The painted shell of a fire robot needs a panel under its brow, left of two forward-looking cameras. Points are (x left of the middle, y ahead of the hull's front, z above ground).

- Above, it is welded to the brow along (110, 95, 624), (461, -8, 630) and (493, -148, 646).
- At the side it is welded to the flank from that last point down to (493, -173, 543).
- The nearer camera looks forward at x 44, z 583 and needs about 40° of free view to its left.
- A lamp 54 across stands out at x 158, z 511; it must stay uncovered.
- The bolted front panel behind it reaches y 15; stay clear of it.
- Outdoor use, hosing and flame. 40 a year.

Three flat facets cover this corner, so it can be one laser-cut sheet of stainless 304, 1.5 thick, with two bends and no forming tool. The inside bend radius is 2.

The large facet hangs from the brow. A 61° bend leads to the corner facet, which runs back to the flank. At the camera side a 105° bend turns a cheek inward. The cheek closes the shell's raw edge and leaves the camera its 40°. It ends at y 18, 3 short of the front panel.

The lower edge is stepped. It lies at z 547 above the lamp, whose top is at 538, and drops to about 529 further out. Edges that meet the brow and flank are straight, which suits plain seam welds.

CAD program (build123d, mm):

```python
"""Left chin. x and z are the brief's; y runs backward here, with the hull's front at y = -600, so the brief's y is -600 - y."""

import math
from functools import cache
from itertools import combinations
from build123d import *

BEND_R, ROOT_GAP = {1: 1.5, 1.5: 2, 3: 4, 4: 6, 5: 6}, 0.3  # inside radius by sheet thickness
SKIN_T = 1.5
DECK_Z = 756
FLANK_X = 493
NOTCH_BACK = -618
BROW_MID = (106, -532, DECK_Z)
BROW_END = (415, -448, DECK_Z)
CREASE_MID = (110, -695, 624)
CREASE_END = (461, -592)
CREASE_FLANK = (FLANK_X, -452, 646)
CHIN_END = (459, -576, 528)
CHIN_STEPS = [(213, 529), (201, 547), (122, 547)]
CHIN_FLANK_Z = 543


def facet(corners, inside):
    """The plane of a facet, looking away from a point inside."""
    a, b, c = map(Vector, corners[:3])
    normal = (b - a).cross(c - a).normalized()
    return Plane(a, b - a, normal if normal.dot(a - Vector(inside)) > 0 else -normal)


def onto(corners, x=None, y=None, z=None):
    """The point in the plane of three corners that has the two coordinates given."""
    plane, given = facet(corners, (0, 0, 0)), (x, y, z)
    known = Vector(*[v or 0 for v in given])
    missing = (plane.origin - known).dot(plane.z_dir) / tuple(plane.z_dir)[given.index(None)]
    return tuple(missing if v is None else v for v in given)


def fold(facets, t, inside):
    """A folded sheet, t thick outside the facets; each is bent from the first one that shares an edge with it."""
    planes, rims, bends = [facet(f, inside) for f in facets], [[Vector(p) for p in f] for f in facets], []

    def trim(k, origin, way):
        kept, ends = [], []
        for p, q in zip(rims[k], rims[k][1:] + rims[k][:1]):
            u, v = (p - origin).dot(way), (q - origin).dot(way)
            kept += [p] * (u > 0)
            if u * v < 0:
                ends.append(p + (q - p) * (u / (u - v)))
                kept.append(ends[-1])
        rims[k] = kept

    def inward(k, a, b):
        way = planes[k].z_dir.cross(b - a).normalized()
        return way if way.dot(sum(map(Vector, facets[k]), Vector()) / len(facets[k]) - a) > 0 else -way

    for k in range(1, len(facets)):
        j = next(j for j in range(k) if len(set(facets[j]) & set(facets[k])) == 2)
        a, b = (Vector(p) for p in facets[k] if p in facets[j])
        along, ways = (b - a).normalized(), [inward(i, a, b) for i in (j, k)]
        angle, outward = planes[j].z_dir.get_angle(planes[k].z_dir), ways[1].dot(planes[j].z_dir) < 0
        radius = BEND_R[t] + (0 if outward else t)
        back = radius * math.tan(math.radians(angle) / 2)
        for i, way in zip((j, k), ways):
            trim(i, a + way * back, way)
        bends.append((j, k, a, along, ways, back, angle, -radius if outward else radius))
    for j, k in combinations(range(len(facets)), 2):  # flanges that meet at a corner leave a root gap for the weld
        if len(shared := set(facets[j]) & set(facets[k])) == 2 and (j, k) not in [bend[:2] for bend in bends]:
            a, b = map(Vector, shared)
            for i in (j, k):
                trim(i, a + inward(i, a, b) * ROOT_GAP, inward(i, a, b))
    for plane, rim in zip(planes, rims):
        extrude(Face(Wire.make_polygon(rim)), t, dir=plane.z_dir)
    for j, k, a, along, ways, back, angle, radius in bends:
        spans = [sorted((p - a).dot(along) for p in rims[i] if abs((p - a).dot(way) - back) < 1e-6) for i, way in zip((j, k), ways)]
        start, normal = a + ways[0] * back, planes[j].z_dir
        p, q = start + along * (max(s[0] for s in spans) + t), start + along * (min(s[-1] for s in spans) - t)
        revolve(Face(Wire.make_polygon([p, q, q + normal * t, p + normal * t])), Axis(start + normal * radius, normal.cross(planes[k].z_dir)), angle)


CREASE_CORNER = onto((BROW_MID, BROW_END, CREASE_MID), *CREASE_END)
CHIN = (CREASE_MID, CREASE_CORNER, CHIN_END)
CHIN_EDGE = [onto(CHIN, x=x, z=z) for x, z in CHIN_STEPS]
CHIN_FLANK = onto((CREASE_CORNER, CHIN_END, CREASE_FLANK), x=FLANK_X, z=CHIN_FLANK_Z)


def chin(side):
    notch = [CREASE_MID, CHIN_EDGE[-1], (CHIN_EDGE[-1][0], NOTCH_BACK, CHIN_EDGE[-1][2])]
    with BuildPart() as part:
        fold([[*CHIN, *CHIN_EDGE], [CREASE_CORNER, CHIN_END, CHIN_FLANK, CREASE_FLANK], [*notch, onto(notch, y=NOTCH_BACK, z=CREASE_MID[2])]], SKIN_T, (300, -400, 600))
        if side < 0:
            mirror(about=Plane.YZ, mode=Mode.REPLACE)
    return part.part


@cache
def make_left_chin():
    return chin(1)


result = make_left_chin()
```
